- One of a pair of plates through which an actuator lifts a folding mast. 100 a year.
- Datum: the mast's hinge axis; forward and up with the mast folded.
- It is welded between a bar whose front face is 40.5 mm ahead and a box tube whose rear face is 197.5 mm ahead. The tube's flat runs from 28.8 mm below to 15.2 mm above.
- Actuator pin: 10 mm, at 130 mm ahead and 2 mm above. The two plates stand 24 mm apart and their holes must line up.
- Peak thrust is 5 kN on the pair, at up to a right angle to the plates' length.
- Folded, the actuator's 36 mm tube slopes down and forward from the pin at 44 degrees. It starts 30 mm from the pin.

Each plate is a short beam, 157 mm long, with 2.5 kN at the pin. I make it 44 mm deep, to match the flat of the tube for welding, and laser-cut it from 6 mm 6061 like the frame around it.

The actuator's tube is wider than the 24 mm between the plates, so the lower edge is notched. A lobe of 25 mm radius stays round the pin, 5 mm short of the tube's end. The pin bears with 2,500 / (10 x 6) = 42 MPa.

The weakest place is where the lobe meets the notch, behind the pin, with 22 mm of depth left. Taken as simply supported, the beam has 71 N m there, or about 144 MPa. That spot is 66 mm from the nearest weld, so the metal keeps its T6 strength of about 276 MPa. Welding would pull finished holes out of line, so the pair is reamed together afterwards. The program's 10 mm is the reamed size: the laser must cut the holes at 9 mm, and both are drilled to 9.8 mm in one pass before the reamer.

The part in CadQuery (millimetres):

```python
"""Lever cheek. x: forward, y: up, z: through the plate. The mast's hinge axis is at x = -295, y = 0."""

import cadquery as cq

BED_Z = 383
PANEL_W = 33
PANEL_REAR = -266
SHELL_T = 1.2
FRAME_PLAY = 0.3
BACK_W = SHELL_T - PANEL_W
FRAME_REAR = PANEL_REAR + SHELL_T + FRAME_PLAY
REST_Y = 277  # a second tube further forward, which this plate does not touch
TUBE_W = 25
TUBE_H = 50
TUBE_R = 3
TUBE_YS = (-85, REST_Y)
REAR_BAR_T = 10
CHEEK_T = 6
CHEEK_LOBE_R = 25
CHEEK_NOTCH = [(-230, -33), (-102, -33), (-130, -7), (-202, -7)]  # room for the actuator's tube
ACTUATOR_EYE = (-165, 385)
PIN_D = 10


y0, y1 = FRAME_REAR + REAR_BAR_T, TUBE_YS[0] - TUBE_W / 2
middle, size, pin = ((y0 + y1) / 2, BACK_W + TUBE_H / 2), (y1 - y0, TUBE_H - 2 * TUBE_R), (ACTUATOR_EYE[0], ACTUATOR_EYE[1] - BED_Z)

lobe = cq.Workplane("XY").moveTo(*pin).circle(CHEEK_LOBE_R).extrude(CHEEK_T)
notch = cq.Workplane("XY").polyline(CHEEK_NOTCH).close().extrude(CHEEK_T).cut(lobe)
cheek = (
    cq.Workplane("XY")
    .moveTo(*middle)
    .rect(*size)
    .moveTo(*pin)
    .circle(PIN_D / 2)
    .extrude(CHEEK_T)
    .cut(notch)
)

result = cheek
```
